- Tool carrier of a pneumatic transfer unit, joining two guide rods and the piston rod's coupling.
- Datum: centre of its rear face, on the piston rod's axis.
- Guide rods: 12.97 mm, 35 mm to each side, ends tapped M6. M6 x 16 cap screws come from the front, heads below the tool face.
- Tool: two M6 threads, 23 mm to each side.
- Coupling: hexagon head 22 mm across flats and 9.3 mm high, in front; shank 14 mm in diameter and 5.6 ±0.04 mm long, through the plate; 20 mm washer clamped on the shank's end. The head must not turn or stand proud. The plate must stay unclamped and float at least 0.5 mm each way.
- The machine bed is 30 mm below the axis.
- Loads: 491 N thrust, 2.6 kN stop blows, 118 N across the face.
- 1,500 a year; dust and chips.

The plate has to hold the guide rods firmly and the piston rod loosely. Mild steel S235 gives durable tool threads and a hard-wearing face under the moving head. It is milled from flat bar and nickel-plated, 95 x 32 x 15 mm.

A pocket 23.5 mm wide and 9.5 mm deep takes the hexagon. Its corners measure 25.4 mm, so it cannot turn, and the head stays just below the tool face. The hole for the shank is 15.5 mm, so the plate floats 0.75 mm each way. The web is 5.5 ±0.04 mm, shorter than the shank, so the washer never clamps it.

The rods sit 3 mm deep in 13 H7 seats, placed within 0.02 mm. Counterbores 8 mm deep sink the screw heads and leave 12 mm of screw in each rod. The pocket is 37 mm long, with 1.5 mm of wall to each tool thread.

The part in FreeCAD (millimetres):

```python
"""Front plate."""

import FreeCAD as App
import Part
from FreeCAD import Vector

ROD_PITCH = 70
BREAK = 0.3  # broken edges and lead-ins
CLEAR = {5: 5.5, 6: 6.6}  # ISO 273 clearance holes
COUNTERBORE = {5: 9.5, 6: 11}
GUIDE_D = 13
GUIDE_M = 6
PLATE_W, PLATE_H, PLATE_T = 95, 32, 15
POCKET_L, POCKET_W, POCKET_DEPTH = 37, 23.5, 9.5
TOOL_M, TOOL_PITCH = 6, 46
BOLT_BORE_DEPTH = 8
GUIDE_SEAT, FITTING_HOLE = 3, 15.5

UP, DOWN = Vector(0, 0, 1), Vector(0, 0, -1)


def pair(pitch, z):
    return [Vector(-pitch / 2, 0, z), Vector(pitch / 2, 0, z)]


def lead_in(d, point, direction, edge=BREAK):
    return Part.makeCone(d / 2 + edge, d / 2, edge, point, direction)


def hole(d, point, direction, depth=PLATE_T):
    return Part.makeCylinder(d / 2, depth, point, direction)


def chamfered_hole(d, point, direction, depth=PLATE_T, edge=BREAK):
    return hole(d, point, direction, depth).fuse(lead_in(d, point, direction, edge))


def slot(length, width, z):
    r = width / 2
    x = length / 2 - r
    return Part.Face(Part.Wire([
        Part.LineSegment(Vector(-x, -r, z), Vector(x, -r, z)).toShape(),
        Part.Arc(Vector(x, -r, z), Vector(x + r, 0, z), Vector(x, r, z)).toShape(),
        Part.LineSegment(Vector(x, r, z), Vector(-x, r, z)).toShape(),
        Part.Arc(Vector(-x, r, z), Vector(-x - r, 0, z), Vector(-x, -r, z)).toShape(),
    ]))


plate = Part.makeBox(PLATE_W, PLATE_H, PLATE_T, Vector(-PLATE_W / 2, -PLATE_H / 2, 0))
plate = plate.makeChamfer(BREAK, [e for e in plate.Edges if e.BoundBox.ZLength < 0.01])

# keeps the fitting's hexagon from turning
pocket = slot(POCKET_L, POCKET_W, PLATE_T - POCKET_DEPTH).extrude(Vector(0, 0, POCKET_DEPTH))

cuts = [pocket, hole(FITTING_HOLE, Vector(0, 0, PLATE_T), DOWN)]
for p in pair(ROD_PITCH, PLATE_T):
    cuts.append(chamfered_hole(COUNTERBORE[GUIDE_M], p, DOWN, BOLT_BORE_DEPTH))
    cuts.append(hole(CLEAR[GUIDE_M], p, DOWN))
for p in pair(TOOL_PITCH, PLATE_T):
    cuts.append(chamfered_hole(TOOL_M, p, DOWN))
for p in pair(ROD_PITCH, 0):
    cuts.append(chamfered_hole(GUIDE_D, p, UP, GUIDE_SEAT))

for c in cuts:
    plate = plate.cut(c)

result = plate.removeSplitter()
Part.show(result)
```
